A folding two-blade propeller needs a base that sits on the motor's flat top, centred on a shaft head 11.95 mm across and 2.5 mm high, and is held by two M3 screws 9.5 mm either side of the axis. The blades' eyes, 20 mm across and 8 mm high with a 0.5 mm washer above and below, turn on 5 mm shoulder screws 22 mm from the axis, on a line square to the M3 screws; each shoulder is 14 mm long from the top of a 2.5 mm cover plate, then come a 1.5 mm undercut and an M4 thread for a nut 7 mm across flats and 5 mm high. Each blade pulls 1.03 kN at 5,500 rpm, thrust is 60 N and torque 1.6 N m; yearly need is 1,200.

Each blade screw is held below by this part and above by the cover, so each end takes about half of 1.03 kN. The shoulder reaches 2.5 mm into the part: 515 / (5 x 2.5) = 41 MPa on the hole, which 6061-T6 bears easily.

The web there is 4.5 mm thick. Shoulder and undercut end 0.5 mm inside it, so the nut meets full thread. The nut sits in a pocket from below, 7.2 mm wide, which keeps it from turning, and 6.5 mm deep, so it stays clear of the motor. That makes the base 11 mm high.

A post 9 mm high spaces the cover to suit eye and washers. It is only 8 mm wide, to leave the blades room to swing, and both M3 screws pass through it. The outline is a 20 mm bar with a 29 mm disc in the middle. A 12 mm pilot, 3 mm deep, centres it. Milling gives post and holes in one setting.

The model, in CadQuery:

```python
"""Prop saddle."""

from math import cos, radians, sin
import cadquery as cq

M3_CLEAR = 3.4
SHAFT_HEAD_D = 12
PROP_PCD, BLADE_PIVOT = 19, 22
BAR_W, SADDLE_H, SADDLE_D, POST_W, SADDLE_BLEND = 20, 11, 29, 8, 6.5
PILOT_DEPTH = 3
ROOT_T = 8
BLADE_PIN_D = 5
ROOT_SHIM_T = 0.5
SADDLE_WEB = 4.5
NUT_POCKET_W, NUT_POCKET_L = 7.2, 12                    # the pocket keeps the M4 lock nut from turning
POST_H = ROOT_T + 2 * ROOT_SHIM_T


def polar(r, angle, side=0):
    """The point r out along a ray, and side to the left of it."""
    a = radians(angle)
    return r * cos(a) - side * sin(a), r * sin(a) + side * cos(a)


def circle_of(d, count, start=0):
    return [polar(d / 2, start + k * 360 / count) for k in range(count)]


PROP_SCREWS = circle_of(PROP_PCD, 2)
BLADE_PIVOTS = [(0, BLADE_PIVOT), (0, -BLADE_PIVOT)]
EDGE = 0.3


def prop_bar():
    return (
        cq.Workplane("XY")
        .slot2D(2 * BLADE_PIVOT + BAR_W, BAR_W, 90)
        .extrude(SADDLE_H)
        .union(cq.Workplane("XY").circle(SADDLE_D / 2).extrude(SADDLE_H))
        .edges("|Z")
        .filter(lambda e: abs(abs(e.Center().x) - BAR_W / 2) < 0.01 and abs(e.Center().y) < BAR_W)
        .fillet(SADDLE_BLEND)
    )


post = (
    cq.Workplane("XY", origin=(0, 0, SADDLE_H))
    .slot2D(PROP_PCD + POST_W, POST_W)
    .extrude(POST_H)
)

result = (
    prop_bar()
    .union(post)
    .faces("<Z").workplane(origin=(0, 0, 0))
    .pushPoints(BLADE_PIVOTS).hole(BLADE_PIN_D)
    .pushPoints(PROP_SCREWS).hole(M3_CLEAR)
    .pushPoints(BLADE_PIVOTS)
    .slot2D(NUT_POCKET_L, NUT_POCKET_W, 90)
    .cutBlind(-(SADDLE_H - SADDLE_WEB))
    .pushPoints([(0, 0)])
    .circle(SHAFT_HEAD_D / 2)
    .cutBlind(-PILOT_DEPTH)
    .faces("<Z")
    .edges(cq.selectors.NearestToPointSelector((0, 0, 0)))
    .chamfer(EDGE)
)
```
